The suction fan of a window robot has a wheel with nine open blades. It needs a front cover that closes them and leads the air in. 60,000 a year.

- Datum: the plane where cover and blades meet before the ridges melt, on the fan's axis; distances run toward the inlet.
- Blades: in PA6-GF30, 1.2 mm thick, each with a 0.4 mm melting ridge on its edge. Their inner ends lie on a 46.44 mm circle, and the wheel is 76 mm across.
- Housing: its floor lies from 2.5 to 4.3 mm, with a round inlet 47.4 mm across. The cover must not touch it, and little air may leak back between them.
- Speed: 19,000 rpm. The wheel is balanced after joining, so the cover has to sit centrally without a fixture.

The melting ridges call for a cover that welds to the blades, so it is moulded in their own PA6-GF30. At the rim ρv² is 1,360 x 76² = 8 MPa, far below what the material carries, and 1.2 mm is thick enough.

The cover is a flat 76 mm ring with a 44 mm eye. On the blade side a collar 46.4 mm across and 1.2 mm high fits inside the blades' inner ends with 0.02 mm of radial play. That centres the cover before welding and leaves little for balancing. A chamfer leads it in.

On the inlet side a lip of the same diameter reaches to 3.4 mm. It enters the housing's floor by 0.9 mm, or 0.5 mm once the ridges have melted, and leaves a 0.5 mm gap all round, narrow enough to limit the air that leaks back. The ring itself clears the floor by at least 1.3 mm.

The mould feeds it through three spokes under the lip, so that it comes out round.

The model, in FreeCAD:

```python
"""Shroud. The brief's datum lies at z = 23.8 on the z axis, and the inlet is toward -z."""

import FreeCAD as App
import Part
from FreeCAD import Vector
from math import radians, tan

DRAFT = 0.6  # degrees, on every moulded wall, boss and rib that has none of its own
DIRECTOR_H = 0.4
IMPELLER_D = 76
EYE_D = 44
BLADE_Z = (24.2, 31.2)
SHROUD_T = 1.2
SHROUD_LIP_Z = 20.4
SHROUD_Z = BLADE_Z[0] - DIRECTOR_H


def lean(run, draft=DRAFT):
    """How far a drafted face moves sideways over that run."""
    return abs(run) * tan(radians(draft))


def pin(d, tip, root, draft=DRAFT):
    """A round boss or cored hole along z: d across at its tip, wider toward its root."""
    base = Vector(0, 0, min(tip, root))
    if not draft:
        return Part.makeCylinder(d / 2, abs(root - tip), base)
    radii = (d / 2, d / 2 + lean(root - tip, draft))[::1 if tip < root else -1]
    return Part.makeCone(*radii, abs(root - tip), base)


def level_edges(part, z):
    """The edges that lie flat at that height."""
    return [e for e in part.Edges if all(abs(v.Z - z) < 0.01 for v in e.Vertexes)]


eye, top, pilot = EYE_D / 2, SHROUD_Z, BLADE_Z[0] + 0.8
shroud = pin(IMPELLER_D, top, top - SHROUD_T, 0)
shroud = shroud.fuse(pin(EYE_D + 2 * SHROUD_T, SHROUD_LIP_Z, top - SHROUD_T))  # runs in the housing's inlet
shroud = shroud.fuse(pin(EYE_D + 2 * SHROUD_T, pilot, top, 0))  # centres the blades
shroud = shroud.removeSplitter()
shroud = shroud.makeChamfer(0.3, level_edges(shroud, pilot))
shroud = shroud.cut(pin(2 * eye, SHROUD_LIP_Z, pilot)).removeSplitter()

result = shroud
Part.show(result)
```
